Leads leave a servo motor sideways but its cable plugs point along the motor, so a block on the motor's flat side has to turn them through a right angle and earth both sockets to the frame. Measured from the middle of the seat, a flat of 61 × 38 mm on a side 64 mm wide, lead openings of 14 mm lie at x = ±15 mm and M2.5 threads at ±28.5 by ±15 mm; the sockets stand at x = ±15 mm, 17.8 mm out from the seat, of which a rubber gasket under the block takes 0.8 mm when squeezed, with M18 × 1 tails 7 mm long, 22 mm collars and O-rings under them, and seat 20.5 mm (power) and 16.5 mm (signal) along the motor. It may stand out 40 mm, takes only the pull of plugs and cables, meets wood dust at 100 °C, and is made 1,500 times a year.

Two right-angled passages in one conductive piece: I mill it from solid 6061, which takes the socket threads directly and bonds the signal shell to the power shell, whose spring meets the earth pin, and a lead runs from that pin to the frame.

- Each elbow is a 23.6 mm square post, 29 mm high, with its corners scooped out to shed metal that the bores don't need.
- A 14 mm bore comes in from the seat and meets a 17 mm bore from the socket's side. The socket bore runs 5 mm past the middle, which leaves room for the leads to bend.
- The M18 thread is 9 mm deep for a 7 mm tail, so the shell's collar seats before the thread ends.
- Round necks of 22.4 mm carry the collars and leave 2.2 mm of wall round the thread.
- The foot is 63 × 36 × 2.6 mm with four 2.9 mm holes. The elbows stand 6.4 mm apart.
- A fine ridge runs along each elbow's outer face.

CAD program (FreeCAD, mm):

```python
"""Connector block."""

import FreeCAD as App
import Part
from FreeCAD import Vector


def corners_of(x, y):
    return [(x, y), (-x, y), (-x, -y), (x, -y)]


CLEAR = {2: 2.4, 2.5: 2.9, 3: 3.4, 4: 4.5, 5: 5.5, 6: 6.6, 8: 9}  # ISO 273
PAD_OPENING = 14
SOCKET_X, SOCKET_Y = 15, -17  # from the middle of the block's seat
ELBOW_W, ELBOW_H, SCALLOP_AT, SCALLOP_R, NECK_D = 23.6, 29, 12.4, 6.8, 22.4
POWER_NECK_L, SIGNAL_NECK_L, RIDGE_W, RIDGE_H = 20.5, 16.5, 0.8, 0.3
NECKS = [(-SOCKET_X, POWER_NECK_L), (SOCKET_X, SIGNAL_NECK_L)]
BASE_W = 63
BASE_L = 36
BASE_T = 2.6
BASE_R = 2.5
BASE_SCREWS = corners_of(28.5, 15)
SOCKET_TAIL_D = 18
SOCKET_TAP = 9
ELBOW_FLOOR = -5
OUTWARD = Vector(0, -1, 0)


def seat_block(x, width, length, height):
    """A box centred on (x, 0) of the seat, standing out toward -y."""
    return Part.makeBox(width, height, length, Vector(x - width / 2, -height, -length / 2))


def seat_cylinder(x, z, radius, height):
    """A cylinder from the seat toward -y."""
    return Part.makeCylinder(radius, height, Vector(x, 0, z), OUTWARD)


def make_base():
    base = seat_block(0, BASE_W, BASE_L, BASE_T)
    corners = [e for e in base.Edges if abs(e.Length - BASE_T) < 1e-6]
    return base.makeFillet(BASE_R, corners)


def make_elbow(x):
    elbow = seat_block(x, ELBOW_W, ELBOW_W, ELBOW_H)
    scallops = [seat_cylinder(x + dx, dz, SCALLOP_R, ELBOW_H) for dx, dz in corners_of(SCALLOP_AT, SCALLOP_AT)]
    return elbow.cut(scallops)


def make_connector_block():
    """The block's own seat lies on y = 0, a gasket's 0.8 off the motor's flat, and the elbows stand out toward -y."""
    solids, holes = [], []
    for x, length in NECKS:
        solids += [
            make_elbow(x),
            seat_block(x, RIDGE_W, ELBOW_W, ELBOW_H + RIDGE_H),
            Part.makeCylinder(NECK_D / 2, length, Vector(x, SOCKET_Y, 0)),
        ]
        holes += [
            Part.makeCylinder((SOCKET_TAIL_D - 1) / 2, length - ELBOW_FLOOR, Vector(x, SOCKET_Y, ELBOW_FLOOR)),
            Part.makeCylinder(SOCKET_TAIL_D / 2, SOCKET_TAP, Vector(x, SOCKET_Y, length - SOCKET_TAP)),
            seat_cylinder(x, 0, PAD_OPENING / 2, -SOCKET_Y),
        ]
    for x, z in BASE_SCREWS:
        holes.append(seat_cylinder(x, z, CLEAR[2.5] / 2, BASE_T))
    block = make_base().multiFuse(solids).removeSplitter()
    return block.cut(holes).removeSplitter()


result = make_connector_block()
Part.show(result)
```
